- Housing and air cylinder of a small two-finger gripper for dusty machines; 3,000 a year, as light as possible, within 40 x 28 mm.
- Datum: centre of the rear face; z toward the fingertips, x along finger travel.
- Machine: 11 H9 recess, 2 deep; M3 x 6 at (9, 6) and (−9, −6); M3 x 6 in the front flat at x ±8, z 29.5; two 4 mm round switches from the rear.
- Air to 0.6 MPa: M3 ports on +x, entering the bore at z 11 and 22.5.
- Piston: 10 mm, front stop at z 23.5; rod 3.97 with U-cup 4 x 7 x 2.
- Rod pin: 1.5 x 4.8, along y at x 0, z 40.7 at mid-stroke and 42.05 at the front stop; fitted from the back.
- Rear cap: 11 mm flange, in a recess that ends in a step at z 4.5; DIN 472 ring 11 x 1 at z 2.
- Lever shafts: 2.97 x 16, along y, at x ±4.8, z 40.7, each held by an M2 x 2 set screw from above at y 6.5; levers 6.4 wide.
- Two rails, 30 long, 4.5 high: base z 44.5, y 3 to 8.2 each side; M1.6 x 6 screws at (±11, ±6.5), 2 mm dowels at (7.6, 6) and (−7.6, −6). An M3 x 3 screw at x 0, z 46.5 pushes the front rail onto its rollers.
- Dust cover: bead at z 36.8 to 38.6, all round.

Cylinder, lever bearings and rail seats must line up, so they are cut in one piece of 6061-T6: turned from bar, then milled. Hard anodising lets the seals and the rod run directly in the metal. It closes a bore by 0.025 mm, so bore and recess are cut 0.05 mm over size.

The barrel is 26 mm. Only the head grows to 34 mm, for the 30 mm rails, and flats bring the whole to 25 mm. The switch grooves leave 2 mm of wall to the bore, so the switches sit close to the piston.

The U-cup lies in a groove behind a 5.6 mm rim and needs no retainer. The bore is relieved by 0.3 mm round the rear airway, because the piston's seal has to pass that edge when it is fitted.

The shaft seats enter from the back, above the cover's bead. Every opening into the mechanism is then inside the cover, and the bead's groove is unbroken.

The part in FreeCAD (millimetres):

```python
"""Body."""

import math
import FreeCAD as App
import Part
from FreeCAD import Vector

PITCH = {1.6: 0.35, 2: 0.4, 2.5: 0.45, 3: 0.5}
DRILL_POINT, REAM_STOCK, REAM_SHORT = 118, 0.2, 0.6  # a reamed hole is drilled so much smaller, and a shaft's seat so much deeper
BARREL_D, HEAD_D, FLATS = 26, 34, 25
SHOULDER_Z, TOP_Z = 27, 49
EDGE, ROOT_R, LEAD, BREAK = 0.5, 0.4, 0.3, 0.2  # chamfer, root radius, lead-in, broken edge
NOSE_D, NOSE_FLATS, NOSE_EDGE = 32.5, 23, 0.4  # the part of the head that the cover wraps
BEAD_Z, BEAD_W, BEAD_DEPTH = 36.8, 1.8, 1  # groove for the cover's bead, which no hole breaks
BEAD_TOP = BEAD_Z + BEAD_W
GROOVE_D, GROOVE_FLATS = NOSE_D - 2 * BEAD_DEPTH, NOSE_FLATS - 2 * BEAD_DEPTH
COAT_ROOM = 0.05  # recess, ring groove and cylinder, which end in the middle of H9: 11.025 and 10.025
GUIDE_ROOM = 0.03  # the rod guide, which ends in H7: 4.005
MOUNT_M, MOUNT_MOUTH = 3, 3.6  # M3 x 0.5 for the machine's screws
MOUNT_THREAD, MOUNT_DRILL = 6, 7.5
SIDE_MOUNTS = [(x, 29.5) for x in (-8, 8)]  # (x, z) on the front flat
REAR_MOUNTS = [(k * 9, k * 6) for k in (-1, 1)]  # (x, y) on the rear face
RECESS_D, RECESS_DEPTH = 11, 2  # 11 H9 takes the machine's locating spigot
SWITCH_X, SWITCH_Y, SWITCH_D, SWITCH_MOUTH = 3, 8.6, 4.2, 2.8  # keyhole grooves for 4 mm round auto switches
SWITCH_END = 34.5  # where the grooves end
OPEN_PORT = (-3, 11)  # (y, z) on the +x side
CLOSE_PORT = (3, 22.5)  # behind the head's shoulder
PORT_M, PORT_FACE_X, PORT_FACE_D = 3, 11.4, 6.2  # M3 x 0.5 ports, spot-faced for a gasket
PORT_THREAD, PORT_DRILL, AIRWAY_D, AIRWAY_END = 4.5, 5.3, 1.3, 3.2
AIR_RELIEF, AIR_RELIEF_W, AIR_RAMP = 0.3, 1.6, 0.8  # the bore is relieved round the rear airway, so that the piston's seal passes clear of it
PINHOLE, PINHOLE_D = (-8.3, 35.1), 1.2  # (x, z) on the front flat
PINHOLE_DEPTH = 2.5  # blind, so that no dust passes the cover
BORE_D, ROD_HOLE_D, STROKE = 10, 4, 2.7
RING_GROOVE_D = 11.4
RING_GROOVE_W = 1.15
CAP_SEAT_Z, LEAD_D, LEAD_L = 4.5, 10.5, 0.7  # the cap's step and the seals' lead-in
CAP_STOP_Z = 12
ROD_SEAT_D = 7
ROD_SEAT_W = 2.4
SEAT_MOUTH_D, SEAT_RIM = 5.6, 1  # the rim that keeps the U-cup in; the cup is folded through it, and picked out the same way
PISTON_L = 7.8
PISTON_Z = CAP_STOP_Z + STROKE / 2
BUMPER_T = 1
BORE_END = PISTON_Z + PISTON_L + BUMPER_T + STROKE / 2
ROD_SEAT_Z = BORE_END + SEAT_RIM
ROD_SEAT_END = ROD_SEAT_Z + ROD_SEAT_W
SLOT_W, SLOT_Z = 6.6, 40.2  # the narrow step of the head's slot
POCKET_X, POCKET_Z = 10, 34  # the levers' pocket in its floor
SHAFT_X = 4.8
SHAFT_Z = 40.7
SHAFT_HOLE_D = 3
SHAFT_END_Y = -7
LOCK_M = 2
LOCK_THREAD = 3.4
LOCK_DRILL = 4.1
ACCESS_D, ACCESS_Z = 3.5, SHAFT_Z + STROKE / 4  # the way in for the rod's pin, anywhere from mid-stroke to the piston's front stop
LEDGE_Z, RAIL_IN, RAIL_OUT, RAIL_PLAY = 44.5, 3, 8.2, 0.1  # the wide step of the slot; the front rail has play for its preload
HOLES_Y = 6.5
RAIL_SCREW_X = 11
SMALL_M = 1.6
RAIL_THREAD, RAIL_DRILL = 4, 4.8
DOWEL_X = 7.6
DOWEL_Y = 6
DOWEL_D = 2
DOWEL_SEAT_D = 1.98
DOWEL_REAM = 2.6
PRELOAD_Z = 46.5
PRELOAD_M = 3
PRELOAD_MOUTH = 3.4


def point(d, angle=DRILL_POINT):
    """Length of a drill's point."""
    return d / 2 / math.tan(math.radians(angle / 2))


def core(m):
    """Tap drill of a metric thread."""
    return round(m - PITCH[m], 2)


def polygon(points):
    """A face with these corners."""
    return Part.Face(Part.makePolygon(points + points[:1]))


def bar(outline):
    """A prism along x, longer than the head is wide, from its (y, z) outline."""
    return polygon([Vector(-HEAD_D, y, z) for y, z in outline]).extrude(Vector(2 * HEAD_D, 0, 0))


def slot(length, width, height):
    """A round-ended slot along x, its length between the centres of its ends."""
    a, r = length / 2, width / 2
    outline = Part.Wire([
        Part.LineSegment(Vector(-a, -r, 0), Vector(a, -r, 0)).toShape(),
        Part.Arc(Vector(a, -r, 0), Vector(a + r, 0, 0), Vector(a, r, 0)).toShape(),
        Part.LineSegment(Vector(a, r, 0), Vector(-a, r, 0)).toShape(),
        Part.Arc(Vector(-a, r, 0), Vector(-a - r, 0, 0), Vector(-a, -r, 0)).toShape()])
    return Part.Face(outline).extrude(Vector(0, 0, height))


def drilling(d, depth, wide=None, wide_depth=0, mouth=None, angle=90):
    """A hole down from z = 0: drilled d, opened to 'wide' by tap or reamer, its mouth countersunk at that angle."""
    wide = wide or d
    outline = [(0, 0), (mouth / 2, 0), (wide / 2, -point(mouth - wide, angle))] if mouth else [(0, 0), (wide / 2, 0)]
    if wide_depth:
        outline += [(wide / 2, -wide_depth), (d / 2, -wide_depth)]
    outline += [(d / 2, -depth), (0, -depth - point(d))]
    return polygon([Vector(r, 0, z) for r, z in outline]).revolve(Vector(0, 0, 0), Vector(0, 0, 1), 360)


def tapping(m, thread, depth, mouth, angle=90):
    return drilling(core(m), depth, m, thread, mouth, angle)


def front(x, z, y=FLATS / 2):
    return App.Placement(Vector(x, -y, z), App.Rotation(Vector(1, 0, 0), 90))


def back(x, z, y=NOSE_FLATS / 2):
    return App.Placement(Vector(x, y, z), App.Rotation(Vector(1, 0, 0), -90))


def rear(x, y):
    return App.Placement(Vector(x, y, 0), App.Rotation(Vector(1, 1, 0), 180))


def ledge(x, y):
    return App.Placement(Vector(x, y, LEDGE_Z), App.Rotation())


def copies(shape, places):
    """The shape at each of the places."""
    return [shape.transformed(place.toMatrix()) for place in places]


RECESS_R, BORE_R, GUIDE_R = (RECESS_D + COAT_ROOM) / 2, (BORE_D + COAT_ROOM) / 2, (ROD_HOLE_D + GUIDE_ROOM) / 2
RING_GROOVE_R = (RING_GROOVE_D + COAT_ROOM) / 2
AIR_SECTION = [(BORE_R + r, OPEN_PORT[1] + z) for r, z in [
    (0, -AIR_RELIEF_W / 2 - AIR_RAMP), (AIR_RELIEF, -AIR_RELIEF_W / 2), (AIR_RELIEF, AIR_RELIEF_W / 2), (0, AIR_RELIEF_W / 2 + AIR_RAMP)]]
BORE_SECTION = [
    (RECESS_R + LEAD, 0), (RECESS_R, LEAD),
    (RECESS_R, RECESS_DEPTH), (RING_GROOVE_R, RECESS_DEPTH),
    (RING_GROOVE_R, RECESS_DEPTH + RING_GROOVE_W), (RECESS_R, RECESS_DEPTH + RING_GROOVE_W),
    (RECESS_R, CAP_SEAT_Z), (LEAD_D / 2, CAP_SEAT_Z), (BORE_R, CAP_SEAT_Z + LEAD_L),
    *AIR_SECTION, (BORE_R, BORE_END)]
RAIL_SCREWS = [(x, y) for y in (HOLES_Y, -HOLES_Y) for x in (-RAIL_SCREW_X, RAIL_SCREW_X)]
DOWELS = [(DOWEL_X, DOWEL_Y), (-DOWEL_X, -DOWEL_Y)]
LOCKS = [(SHAFT_X, HOLES_Y), (-SHAFT_X, HOLES_Y)]

barrel, head, nose, groove, mouth = BARREL_D / 2, HEAD_D / 2, NOSE_D / 2, GROOVE_D / 2, SEAT_MOUTH_D / 2

# Turned: barrel, head, bead groove and nose; rod guide, rod seal's groove, bore and recess; the airway's relief and the ring groove
# The section stands at +y, where a flat takes the outer seam away
section = [Vector(0, r, z) for r, z in [
    (barrel + ROOT_R, SHOULDER_Z), (head - EDGE, SHOULDER_Z), (head, SHOULDER_Z + EDGE),
    (head, BEAD_Z), (groove, BEAD_Z), (groove, BEAD_TOP), (nose, BEAD_TOP), (nose, TOP_Z - NOSE_EDGE), (nose - NOSE_EDGE, TOP_Z),
    (GUIDE_R, TOP_Z), (GUIDE_R, ROD_SEAT_END + point(2 * LEAD)), (GUIDE_R + LEAD, ROD_SEAT_END),
    (ROD_SEAT_D / 2, ROD_SEAT_END), (ROD_SEAT_D / 2, ROD_SEAT_Z), (mouth, ROD_SEAT_Z), (mouth, BORE_END + point(2 * LEAD)), (mouth + LEAD, BORE_END),
    *reversed(BORE_SECTION),
    (barrel - EDGE, 0), (barrel, EDGE), (barrel, SHOULDER_Z - ROOT_R)]]
sag = ROOT_R * (1 - math.sqrt(0.5))
root = Part.Arc(section[-1], Vector(0, barrel + sag, SHOULDER_Z - sag), section[0]).toShape()
outline = Part.Wire(Part.makePolygon(section).Edges + [root])
body = Part.Face(outline).revolve(Vector(0, 0, 0), Vector(0, 0, 1), 360)

# The two flats, with the bead groove and the nose carried across them
side = [(FLATS / 2, 0), (FLATS / 2, BEAD_Z), (GROOVE_FLATS / 2, BEAD_Z), (GROOVE_FLATS / 2, BEAD_TOP), (NOSE_FLATS / 2, BEAD_TOP),
        (NOSE_FLATS / 2, TOP_Z - NOSE_EDGE), (NOSE_FLATS / 2 - NOSE_EDGE, TOP_Z)]
body = body.common(bar(side + [(-y, z) for y, z in reversed(side)]))


# Stepped slot for rails and fingers, and the pocket for the levers
def wall(out):
    return [(SLOT_W / 2, SLOT_Z), (SLOT_W / 2, LEDGE_Z - LEAD), (SLOT_W / 2 + LEAD, LEDGE_Z), (out, LEDGE_Z), (out, TOP_Z - LEAD), (out + LEAD, TOP_Z)]


body = body.cut(bar(wall(RAIL_OUT) + [(-y, z) for y, z in reversed(wall(RAIL_OUT + RAIL_PLAY))]))
pocket = slot(2 * POCKET_X, SLOT_W, SLOT_Z - POCKET_Z)
pocket.translate(Vector(0, 0, POCKET_Z))
body = body.cut(pocket).removeSplitter()

# In the ledges: rail screws, dowels and the shafts' set screws
body = body.cut(copies(tapping(SMALL_M, RAIL_THREAD, RAIL_DRILL, SMALL_M + BREAK, DRILL_POINT), [ledge(x, y) for x, y in RAIL_SCREWS]))
body = body.cut(copies(drilling(DOWEL_SEAT_D, DOWEL_REAM, mouth=DOWEL_D + 2 * LEAD, angle=DRILL_POINT), [ledge(x, y) for x, y in DOWELS]))
body = body.cut(copies(tapping(LOCK_M, LOCK_THREAD, LOCK_DRILL, LOCK_M + BREAK, DRILL_POINT), [ledge(x, y) for x, y in LOCKS]))

# From the back, above the bead: blind seats of the lever shafts and the way in for the rod's pin
reach = NOSE_FLATS / 2 - SHAFT_END_Y
shaft_hole = drilling(SHAFT_HOLE_D - REAM_STOCK, reach + REAM_SHORT, SHAFT_HOLE_D, reach, SHAFT_HOLE_D + 2 * BREAK)
body = body.cut(copies(shaft_hole, [back(x, SHAFT_Z) for x in (-SHAFT_X, SHAFT_X)]))
body = body.cut(copies(drilling(ACCESS_D, NOSE_FLATS / 2, mouth=ACCESS_D + 2 * BREAK), [back(0, ACCESS_Z)]))

# From the front: side threads, pinhole and the preload screw's thread
mount = tapping(MOUNT_M, MOUNT_THREAD, MOUNT_DRILL, MOUNT_MOUTH)
body = body.cut(copies(mount, [front(x, z) for x, z in SIDE_MOUNTS]))
body = body.cut(copies(drilling(PINHOLE_D, PINHOLE_DEPTH), [front(*PINHOLE)]))
body = body.cut(copies(drilling(PRELOAD_M, NOSE_FLATS / 2 - RAIL_IN, mouth=PRELOAD_MOUTH), [front(0, PRELOAD_Z, NOSE_FLATS / 2)]))

# From the rear: mounting threads and the switch grooves
body = body.cut(copies(mount, [rear(x, y) for x, y in REAR_MOUNTS]))
body = body.cut(copies(drilling(SWITCH_D, SWITCH_END, mouth=SWITCH_D + 2 * BREAK), [rear(x, SWITCH_Y) for x in (-SWITCH_X, SWITCH_X)]))
upright = App.Rotation(Vector(1, 1, 1), -120)  # the slot's length along z, its depth along y
body = body.cut(copies(
    slot(2 * SWITCH_END - SWITCH_MOUTH, SWITCH_MOUTH, FLATS / 2),
    [App.Placement(Vector(x, SWITCH_Y, 0), upright) for x in (-SWITCH_X, SWITCH_X)]))

# Ports: spot face, thread and the airway into the bore
ports = [App.Placement(Vector(PORT_FACE_X, y, z), App.Rotation(Vector(0, 1, 0), 90)) for y, z in (OPEN_PORT, CLOSE_PORT)]
body = body.cut(copies(Part.makeCylinder(PORT_FACE_D / 2, barrel - PORT_FACE_X + 1), ports))
body = body.cut(copies(tapping(PORT_M, PORT_THREAD, PORT_DRILL, PORT_M + BREAK, DRILL_POINT), ports))
airway = PORT_FACE_X - AIRWAY_END
body = body.cut(copies(Part.makeCylinder(AIRWAY_D / 2, airway, Vector(0, 0, -airway)), ports))

result = body.removeSplitter()
Part.show(result)
```
